A thumb stick pokes out of a waterproof remote through a 25 × 19 mm opening with 2 mm corners. Seal that opening without making the stick stiff.

Heights are from the flat floor around the opening, in mm. The floor measures 41.8 × 31.8 and lies at the bottom of a shallow dish. The stick's pivot is on the opening's centre, 4 below the floor. Its shaft is 4 in diameter, and an 11 wide cap, which doesn't come off, begins at 7. The stick tilts 20° every way and returns by its own light spring.

Sun, salt water, sunscreen and sand. Your part is fitted from outside, once the remote is closed. One per remote, 1,000 a year.

At the top of a low boot, about 8 mm above the pivot, 20° of tilt moves the shaft 8 × sin 20° = 2.7 mm sideways. A thin rubber cone can follow that, so I press the boot in a soft chloroprene grade, which stands sun, salt and splashes of oil. EPDM stands sun and salt too, but not sunscreen: it swells in oils, and a swollen neck loses its grip on the shaft.

The base is 32 × 24 mm, which leaves a border 2.5 to 3.5 mm wide round the opening for glue. The border is 2.5 mm high and firm. Inside it the rubber drops to a web 0.5 mm thick, with a round fold in it as high as the border. Within the fold a cone with a wall of 0.5 mm, 13 mm across at its foot, rises to 4.5 mm, below the stick's cap.

The fold keeps the stick from getting stiff. With a flat web and walls of about 1 mm, some 8.7 mm of rubber would run from border to neck the short way. At full tilt the neck moves off and leans, and the pulled side must span 11.2 mm, 29% more. At 1.5 N/mm² for soft rubber, and some 8 mm² of it pulling, that is 1.5 × 0.29 × 8 = 3.5 N at the neck, or about 1.7 N at the thumb, twice as high: more than a light spring gives. With the fold and the steeper cone, about 12.2 mm of rubber runs the same way. That leaves 12.2 − 11.2 = 1 mm of slack at full tilt, so the pulled side unfolds instead of stretching, and thin rubber bends easily.

The neck's bore is 3.6 mm on a 4 mm shaft, so it grips all round. It has to stretch to about three times its size to pass the 11 mm cap. A soft grade should take that once, but it needs a trial, as do the seal and the stick's return at full tilt. Cone and fold widen downwards, so the boot strips easily off its core.

The part in CadQuery (millimetres):

```python
"""Stick boot, pressed in soft chloroprene rubber."""

import cadquery as cq

BOOT = (32, 24)
STICK_OPENING = (25, 19)


def rounded(size, radius):
    return cq.Sketch().rect(*size).vertices().fillet(radius)


def turned(*profile):
    """A solid of revolution about z through points (radius, z)."""
    return cq.Workplane("XZ").polyline(profile).close().revolve(360, (0, 0), (0, 1))


opening = (
    cq.Workplane("XY")
    .workplane(offset=2.5)
    .placeSketch(rounded(STICK_OPENING, 2))
    .extrude(-2)
)

boot = (
    cq.Workplane("XY")
    .placeSketch(rounded(BOOT, 3))
    .extrude(2.5, taper=8)
    .cut(opening)
    .union(turned((0, 0.1), (9.1, 0.1), (8.6, 2.5), (7.4, 2.5), (6.7, 0.3), (3, 4.5), (0, 4.5)))  # the cone, and round it a fold that gives slack
    .cut(turned((0, 0), (6.3, 0), (3.2, 3.5), (1.8, 3.9), (1.8, 5), (0, 5)))
    .cut(turned((7.15, 0), (8.6, 0), (8.2, 2), (7.75, 2)))  # inside of the fold
)

result = boot
```
